In a gait-training leg brace, this member runs up the outside of the thigh. It ties the knee hinge to two thigh bands and anchors a removable drive. Datum: knee axis; x rearward, y up, z outward; mm.

- Centre line at x = -4. z = 75 up to y = 63, then 5° outward to at least y = 260.
- Hinge plates clasp it, 5 apart, with 4 mm rivets at y = 39 and 52.
- A lock ring slides over it, opening 18.4 fore and aft. The ring's 2.5 mm sprung ball presses from the rear and must settle at y = 21 and 45.
- The shank bar stops against a plane through (-13, 30) and (5, 15).
- Band rivets, 4 mm: y = 96, 110, 238, 252.
- A receiver on the outer face has M4 screws at y = 190 and 216, parallel to z. Between them, at y = 203, an 8 mm pin enters with a hook reaching 5.5 from its axis.
- Load: 12 N m fore and aft. Sweat. 50 a year.

The bar has to be stiff fore and aft, thin sideways and bent to a leg, so I cut it from 5 mm 6061-T6 plate and set the 5° on a brake. The inside radius is 13 mm, gentle enough for this temper in so slight a bend. The width is 18 mm, which leaves the lock ring 0.4 mm.

The lower end is cut along the stop plane, so a broad slope bears when the knee is straight, not an edge. Two 2.1 mm dimples in the rear edge hold the ring's ball.

At y = 203 a 12 mm hole clears the pin and its hook. It is the weakest section: 190 mm³ is left, so even the full 12 N m there would give only 63 MPa. This hole and the two M4 threads are drilled parallel to the knee axis, not square to the flared face, so that pin and screws stand true. Band rivets are countersunk on the outer face. All holes are drilled in a jig after bending.

The part in build123d (millimetres):

```python
"""Outer thigh bar."""

import math
from build123d import *

BAR_W, BAR_T, BAR_BEND = 18, 5, 13
BAR_X = -4  # the bars run ahead of the knee axis
KNEE_HALF, FLARE = 75, 5
FLARE_RISE = math.tan(math.radians(FLARE))
OUTER_THIGH_TOP = 268
OUTER_THIGH_LINE = [(0, KNEE_HALF), (63, KNEE_HALF), (283, KNEE_HALF + 220 * FLARE_RISE)]
INNER_THIGH_LINE = [(0, -KNEE_HALF), (66, -KNEE_HALF), (86, -71), (286, -71 - 200 * FLARE_RISE)]
RIVET_HOLE = 4.1
RIVET_HEAD = 6.5
STOP_FRONT = 30
STOP_REAR = 15
CHEEK_RIVETS = (39, 52)
RING_Y = 36
RING_H = 18
RING_TRAVEL = 24
DIMPLE_D = 2.1
RECEIVER_SCREW = 13
LATCH_HOLE = 12
THIGH_BANDS, THIGH_BAND_H = (103, 245), 30
FRAME_Z = 96
LATCH_Y = 203
BAR_FRONT, BAR_REAR = BAR_X - BAR_W / 2, BAR_X + BAR_W / 2
RECEIVER_Y = math.sqrt(LATCH_Y**2 - BAR_X**2)
DOWN = (Align.CENTER, Align.CENTER, Align.MAX)


def on_bar(line, y, side):
    """The place on a bar's face at height y, its z pointing out of that face (side 1: toward +Z)."""
    (y0, z0), (y1, z1) = next(pair for pair in zip(line, line[1:]) if pair[0][0] <= y <= pair[1][0])
    slope = math.atan2(z1 - z0, y1 - y0)
    face = z0 + (y - y0) * math.tan(slope) + side * BAR_T / 2 / math.cos(slope)
    return Pos(BAR_X, y, face) * Rot(math.degrees(slope), 0, 0) * Rot(0, 90 - 90 * side, 0)


def on_edge(side, y):
    """The place on a thigh bar's rear edge, beside the knee."""
    return Pos(BAR_REAR, y, side * KNEE_HALF) * Rot(0, 90, 0)


def drill(places, d, depth):
    with Locations(*places):
        Hole(d / 2, depth)


def sink(places, d, head, depth):
    with Locations(*places):
        Cylinder(d / 2, depth, align=DOWN, mode=Mode.SUBTRACT)
    with Locations(*[place * Pos(0, 0, 0.5) for place in places]):
        Cone(d / 2, head / 2 + 0.5, (head - d) / 2 + 0.5, align=DOWN, mode=Mode.SUBTRACT)


def strip(line, thickness, radius):
    """A bent strip seen from its edge."""
    with BuildSketch(Plane.YZ) as edge:
        with BuildLine():
            FilletPolyline(*line, radius=radius + thickness / 2)
        trace(line_width=thickness)
    return edge.sketch


def band_rivets(line, side, y, height):
    return [on_bar(line, y + way * (height / 2 - 8), side) for way in (-1, 1)]


def thigh_rivets(y):
    return band_rivets(OUTER_THIGH_LINE, 1, y, THIGH_BAND_H), band_rivets(INNER_THIGH_LINE, -1, y, THIGH_BAND_H)


RECEIVER_SCREWS = [(0, way * RECEIVER_SCREW) for way in (-1, 1)]
RING_BALL_Y = RING_Y + RING_H / 2
DIMPLES_Y = RING_BALL_Y, RING_BALL_Y - RING_TRAVEL  # the ring clicks in when raised and when locked


def thigh_bar(line, side, top):
    with BuildPart() as bar:
        extrude(strip(line, BAR_T, BAR_BEND), 30, both=True)
        with BuildSketch() as outline:
            Polygon((BAR_FRONT, STOP_FRONT), (BAR_REAR, STOP_REAR), (BAR_REAR, top), (BAR_FRONT, top), align=None)
            fillet(outline.vertices().group_by(Axis.Y)[-1], 4)
            fillet(outline.vertices().group_by(Axis.Y)[0], 0.8)
        extrude(amount=120, both=True, mode=Mode.INTERSECT)
        drill([on_bar(line, y, side) for y in CHEEK_RIVETS], RIVET_HOLE, BAR_T)
        for y in THIGH_BANDS:
            sink(thigh_rivets(y)[side < 0], RIVET_HOLE, RIVET_HEAD, BAR_T + 1)
        drill([on_edge(side, y) for y in DIMPLES_Y], DIMPLE_D, 1)
    return bar.part


with BuildPart() as bar:
    add(thigh_bar(OUTER_THIGH_LINE, 1, OUTER_THIGH_TOP))
    with Locations((BAR_X, RECEIVER_Y, FRAME_Z)):
        Hole(LATCH_HOLE / 2, 15)
        with Locations(*RECEIVER_SCREWS):
            Hole(4 / 2, 15)

result = bar.part
```
